Behind the face of a patch panel, a second wall holds 24 snap-in jacks. Design that wall. Sizes are in mm from the middle of the plane on which the jacks' shoulders bear: y rearward, z from the panel's mid-height.

- Jacks: finished opening 14.7 to 15.0 by 19.3 to 19.5, edge at most 1.6 thick. The 16-high nose rests level with the opening's lower edge and rises 0.42 as it rocks in.
- Face: 24 windows, 15.1 by 17, at 18.4 pitch, centred at z +1.5 and −1.5 in turn; back at y −9.3.
- Face's flanges: 40.5 apart inside. The top one has notches 2.6 wide, ending at y −6.3, at x ±66 and ±198. The bottom one has tongues 20 wide, ending at y 14.2, at x 0, ±106 and ±212.
- Cable straps, 20 wide, join above the tongues from y 1.
- 450 between rack posts.
- A plug pushes any jack rearward with 50 N.

Quantity: 30,000 a year.

The jack's groove settles the sheet. With 0.07 mm of powder a side, 1.3 mm DC01 steel gives a 1.44 mm edge, while 1.5 mm sheet would be too thick at 1.64 mm.

The seats are 14.9 by 19.5 mm before the coat. Their sills stand 0.25 mm above the windows', which leaves a nose 0.61 mm to rise. Webs of 3.5 mm between seats suit a progressive die.

The section is a Z, 40.3 mm high, so it slides between the flanges with 0.2 mm to spare. The top flange turns forward, under the face's. The bottom one turns back and runs on as five feet, 19.5 mm long, so spot-weld electrodes reach tongue, foot and strap from both sides. Between the feet a 4 mm flange remains.

Half-sheared pegs, 2.4 mm across and 0.75 mm high, locate the wall. Four on top enter the notches and set it sideways within ±0.1 mm; five under the feet stop against the tongues.

The model, in CadQuery:

```python
"""Jack retainer. Origin: the middle of the back, on which the jacks' shoulders bear; 0.1 below the panel's mid-height."""

import cadquery as cq

T = 1.5                     # sheet of the front plate
BEND_R = 1.0                # inside radius of the folds of front plate and retainer
CORNER_R = 1.0              # corners of the blanks
PANEL_H = 43.5              # stays within 43.65 when coated
BODY_W = 444.0              # passes the 450 between the posts
TOP_FLANGE = 9.0            # depth of the front plate's top flange
TONGUE_END = 25.0           # the bottom flange runs on under each strap as a spot-weld lap
PORTS = 24
PORT_PITCH = 18.4
STAGGER = 3.0               # odd ports stand this much above even ones
WINDOW_H = 17.0             # coated, 0.6 over the nose: more than the 0.4 it rises as it rocks in, less than the rib that holds it
NOSE_PLAY = 0.25            # the seat's sill stands this much above the window's
PORT_R = 0.3
SEAT_W = 14.9               # keystone latching cut-out
SEAT_H = 19.5               # the jack's rib hooks over its sill, the latch under its head
SEAT_BACK = 10.8            # panel face to the jack's shoulders; the nose ends halfway through the window
RETAINER_T = 1.3            # the latching edges: 1.44 coated, 1.56 on a thick coil with a heavy coat
RETAINER_PLAY = 0.2         # it stands on the tongues, with this gap under the top flange
RETAINER_H = PANEL_H - 2 * T - RETAINER_PLAY
RETAINER_TOP = 8.0          # flange turned forward
RETAINER_BOTTOM = 4.0       # flange turned back
FOOT_L = 19.5               # it runs on as a foot over each tongue
SEAT_LIFT = (SEAT_H - WINDOW_H + RETAINER_PLAY) / 2 + NOSE_PLAY     # of the seats above the retainer's middle
PEG_D = 2.4
PEG_H = 0.75
NOTCHES = 4                 # a tack weld fills each
NOTCH_PITCH = 132.0
NOTCH_DEPTH = 4.5
TOP_PEG_Y = TOP_FLANGE - NOTCH_DEPTH + PEG_D / 2 - SEAT_BACK
FOOT_PEG_Y = TONGUE_END + PEG_D / 2 - SEAT_BACK
DEPTH = 100.0               # of the whole panel
STRAPS = 5
STRAP_W = 20.0
STRAP_PITCH = (BODY_W - STRAP_W) / (STRAPS - 1)


def row(count, pitch):
    """Evenly spaced places about the middle of the panel, from the left."""
    return [(i - (count - 1) / 2) * pitch for i in range(count)]


def port_centres(lift=0):
    """(x, z) of the ports, from port 1 on the left."""
    return [(x, (-1) ** i * STAGGER / 2 + lift) for i, x in enumerate(row(PORTS, PORT_PITCH))]


def strap_gaps(y0, y1):
    """The four gaps between the straps, in plan."""
    return (
        cq.Workplane("XY")
        .center(0, (y0 + y1) / 2)
        .rarray(STRAP_PITCH, 1, STRAPS - 1, 1)
        .rect(STRAP_PITCH - STRAP_W, y1 - y0)
    )


t = RETAINER_T
h = RETAINER_H / 2
inner = BEND_R
outer = BEND_R + t

# Z section, its bottom flange cut back to five feet
retainer = (
    cq.Workplane("YZ")
    .moveTo(-RETAINER_TOP, h)
    .lineTo(-outer, h)
    .tangentArcPoint((outer, -outer))
    .lineTo(0, -h + t + inner)
    .tangentArcPoint((inner, -inner))
    .lineTo(FOOT_L, -h + t)
    .lineTo(FOOT_L, -h)
    .lineTo(outer - t, -h)
    .tangentArcPoint((-outer, outer))
    .lineTo(-t, h - t - inner)
    .tangentArcPoint((-inner, inner))
    .lineTo(-RETAINER_TOP, h - t)
    .close()
    .extrude(BODY_W / 2, both=True)
    .cut(strap_gaps(RETAINER_BOTTOM, DEPTH).extrude(-RETAINER_H))
)
retainer = retainer.edges("|Z").filter(lambda e: e.Length() < 2 * t).fillet(CORNER_R)

# Pegs, each with its pit behind it
top_pegs = (
    cq.Workplane("XY", origin=(0, 0, h))
    .pushPoints([(x, TOP_PEG_Y) for x in row(NOTCHES, NOTCH_PITCH)])
    .circle(PEG_D / 2)
    .extrude(PEG_H)
)
foot_pegs = (
    cq.Workplane("XY", origin=(0, 0, -h))
    .pushPoints([(x, FOOT_PEG_Y) for x in row(STRAPS, STRAP_PITCH)])
    .circle(PEG_D / 2)
    .extrude(-PEG_H)
)
retainer = (
    retainer.union(top_pegs)
    .union(foot_pegs)
    .cut(top_pegs.translate((0, 0, -t)))
    .cut(foot_pegs.translate((0, 0, t)))
)

# Keystone seats
seats = (
    cq.Workplane("XZ")
    .pushPoints(port_centres(SEAT_LIFT))
    .rect(SEAT_W, SEAT_H)
    .extrude(t)
    .edges("|Y")
    .fillet(PORT_R)
)

result = retainer.cut(seats)
```
